Between the floor of a robot's cast base and the flat aluminium service lid on its underside, something has to keep out splashed drinks and cleaning water to IP54. The seat is a step round a 200 × 109 mm window with 10 mm corners; it measures 208 × 117 mm outside, with 14 mm corners, and lies 2 mm deeper in the floor than the face on which the lid comes to rest. Ten M4 screws pull the lid home, up to 66 mm apart, and technicians open it now and then and expect to use the same seal again. The screws stand outside the step, in threaded holes that go right through the floor. Yearly need: 40.

The lid stops on metal, so the gap is always 2 mm and the seal only has to fill it with some pressure. Closed-cell silicone sponge does that with little force, which matters with a thin lid and screws up to 66 mm apart. It also takes up hardly any water and springs back after the lid has been off.

It is 3 mm thick when free, so the lid squeezes it by a third. The ring fills the step: 208 × 117 mm outside and 4 mm wide all round, flush with the window, so nothing hangs into the opening.

The ring can't seal the ten screw holes, which lie outside it and open into the base. Medium threadlocker on the screws does that, and has to be renewed each time the lid has been off.

It is laser cut from sheet in one piece. That needs no tool for 40 a year, and leaves no joint in a corner to leak.

The model, in CadQuery:

```python
"""Hatch gasket."""

import cadquery as cq

SPONGE = 1.5  # a gasket's free thickness over its gap: squeezed by a third
GASKET = 2
GASKET_WIDE = 4
HATCH_WINDOW = (200, 109)


def oblong(length, width, radius):
    return cq.Workplane("XY").rect(length, width).extrude(SPONGE * GASKET).edges("|Z").fillet(radius)


outline = oblong(*(size + 2 * GASKET_WIDE for size in HATCH_WINDOW), 10 + GASKET_WIDE)

gasket = outline.cut(oblong(*HATCH_WINDOW, 10))

result = gasket
```
